Between the bearings of a small pipe roller and the fork that carries it we need a spacer, the same at both ends.

Measure from the roller's middle. Each bearing has an 8 mm bore, is 6 mm wide, and its outer face is at 11 mm. Its inner ring is 11.5 mm across, and the seal, which is fixed in the outer ring, begins just beyond, 0.3 mm below the rings' faces. The fork's cheeks are 25 mm apart inside, with 6.1 mm holes for an M6 bolt. The bolt's locknut is tightened fully, and the roller must still spin freely. The roller goes into the fork as a finished unit, and the bolt is then pushed through blind. The load is 17 N on each roller, in dirty water. With four in a car, we use 800 a year.

A tightened nut will squeeze whatever lies between the cheeks, so the clamp force needs a solid path that bypasses the balls. Each collar is a top hat. Its sleeve fills the bearing's bore and runs on to the roller's middle, where it meets its twin.

A sleeve that ended level with the bearing, at 11 mm, would leave that path nothing to spare. The nut's full pull of about 6 kN shortens the two sleeves by 0.03 mm together, so the brims would push the inner rings against the balls. A sleeve turned short would make it worse. The sleeve is therefore 11.1 ± 0.05 mm long. The bearings are pressed into the roller only until the collars touch. That leaves 0.1 to 0.3 mm in all between the bearings and the roller's shoulders behind them, and the squeeze takes only 0.03 mm of it.

Each is 12.35 mm long, and the pair measures 24.7 mm. That slips into the 25 mm fork with 0.3 mm to spare, which the nut draws shut. The 6.1 mm bore makes one continuous guide for the bolt and leaves a wall of 0.95 mm.

The brim is 11 mm across and 1.25 mm thick. It bears on the 11.5 mm inner ring only, so it can't rub on the outer one. Its outer edge has a 0.6 mm chamfer, to lead the unit between the cheeks. The sleeve is 0.005 mm over the bearing's bore, a light press that keeps the unit together.

Stainless 303 turns easily and stands the water, but not the nut. The sleeve's chamfered tip, from 6.1 to 7.4 mm across, has 13.8 mm² to carry the 6 kN. That is about 430 MPa, and annealed 303 yields at about 240 MPa. The collar is therefore made of 17-4PH stainless in condition H1150, which yields at 725 MPa or more, stands the water as well and can be turned as it comes. It is turned, drilled and parted off in one chucking.

The model, in build123d:

```python
"""Roller collar, of 17-4PH stainless in condition H1150. A top hat, pressed into its bearing; the two meet in the middle and lead the bolt through."""

from build123d import *

LEAD_IN = 0.3
BEARING_GRIP = 0.005
SHEET_T = 1.5
ARM_W = 28
AXLE_HOLE = 6.1
FORK_PLAY = 0.3  # the roller with its two collars slips into the fork with this, and the nut then draws the fork shut
ROLLER_W = 22
ROLLER_BEARING_BORE = 8
ROLLER_COLLAR_D, ROLLER_COLLAR_L = 11, (ARM_W - 2 * SHEET_T - FORK_PLAY - ROLLER_W) / 2  # the length is what stands out of the roller
SLEEVE_SPARE = 0.1  # +-0.05; the sleeve runs this far past the roller's face, so that the nut's pull stays off the balls


def section(*points):
    """Half a section, as (diameter, z) corners, to revolve about Z."""
    with BuildSketch(Plane.XZ, mode=Mode.PRIVATE) as sketch:
        with BuildLine():
            Polyline([(d / 2, z) for d, z in points], close=True)
        make_face()
    return sketch.sketch


def collar_profile():
    """(diameter, z) from the roller's middle to the cheek."""
    seat, half, c = ROLLER_BEARING_BORE + BEARING_GRIP, ROLLER_W / 2, LEAD_IN
    brim = half + SLEEVE_SPARE
    return [(seat - 2 * c, 0), (seat, c), (seat, brim), (ROLLER_COLLAR_D, brim), (ROLLER_COLLAR_D, half + ROLLER_COLLAR_L - 2 * c),
            (ROLLER_COLLAR_D - 4 * c, half + ROLLER_COLLAR_L)]


with BuildPart() as part:
    revolve(section((AXLE_HOLE, 0), *collar_profile(), (AXLE_HOLE, ROLLER_W / 2 + ROLLER_COLLAR_L)), Axis.Z)

result = part.part
```
